A toy tank's 27 MHz receiver needs an antenna that stands on the rear deck and works across a 10 m classroom. One M2 screw with a 4 mm head holds it down and carries the signal to a terminal under the deck. A switch stands 3 mm ahead of the screw's axis; behind the screw the deck runs on for 13.5 mm. Nothing may reach higher than 175 mm above the deck or further than 65 mm behind the screw. Pupils' hands will knock the top aside by 50 mm, and no sharp end may point up at a face. We build 20,000 tanks a year.

A quarter wave at 27 MHz is nearly 3 m, so any antenna that fits is short, and I use most of the height: a straight whip of 150 mm, raked back 13° from upright. Its top ends about 151 above the deck and 41 behind the screw. The range is to be tested.

One piece of 0.6 mm stainless spring wire does everything, bent in a single run. A 50 mm knock at the tip strains the root to about 190,000 × 0.3 × 3 × 50 / 150² = 380 MPa, which hard 301 wire springs back from.

The foot is an open eye, 2.2 inside and 3.4 outside, so the M2 screw passes and its head covers the wire. Five millimetres of wire then lie on the deck before the bend and steady the whip.

The top turns over in a loop of 2 mm radius, and an 8 mm leg brings the cut end down beside the whip.

The model, in CadQuery:

```python
"""Antenna. Spring wire: an eye for the screw, a raked whip and a safety loop."""

import math
import cadquery as cq

ANTENNA_D, ANTENNA_RISE = 0.6, 77
EYE_R = 1.4
ANTENNA_FOOT = 5
ANTENNA_BEND_R = 2
ANTENNA_L, LOOP_R, LOOP_ANGLE, LOOP_LEG, EYE_LEG = 150, 2, 190, 8, 2

z = ANTENNA_D / 2
up = cq.Vector(-math.cos(math.radians(ANTENNA_RISE)), 0, math.sin(math.radians(ANTENNA_RISE)))
ahead = cq.Vector(up.z, 0, -up.x)

eye_start, eye_end = cq.Vector(0, -EYE_R, z), cq.Vector(0, EYE_R, z)
foot_end = eye_end - cq.Vector(ANTENNA_FOOT, 0, 0)
knee_end = foot_end + cq.Vector(-up.z, 0, 1 + up.x) * ANTENNA_BEND_R
whip_end = knee_end + up * ANTENNA_L


def on_loop(a):
    a = math.radians(a)
    return whip_end + (ahead * (1 - math.cos(a)) + up * math.sin(a)) * LOOP_R


leg = cq.Edge.makeLine(cq.Vector(-EYE_LEG, -EYE_R, z), eye_start)
eye = cq.Edge.makeThreePointArc(eye_start, cq.Vector(EYE_R, 0, z), eye_end)
foot = cq.Edge.makeLine(eye_end, foot_end)
knee = cq.Edge.makeTangentArc(foot_end, cq.Vector(-1, 0, 0), knee_end)
whip = cq.Edge.makeLine(knee_end, whip_end)
loop = cq.Edge.makeThreePointArc(whip_end, on_loop(LOOP_ANGLE / 2), on_loop(LOOP_ANGLE))
loop_leg = cq.Edge.makeLine(loop.endPoint(), loop.endPoint() + loop.tangentAt(1) * LOOP_LEG)
wire = cq.Wire.assembleEdges([leg, eye, foot, knee, whip, loop, loop_leg])

result = (
    cq.Workplane("YZ", origin=(-EYE_LEG, -EYE_R, z))
    .circle(ANTENNA_D / 2)
    .sweep(cq.Workplane(obj=wire))
)
```
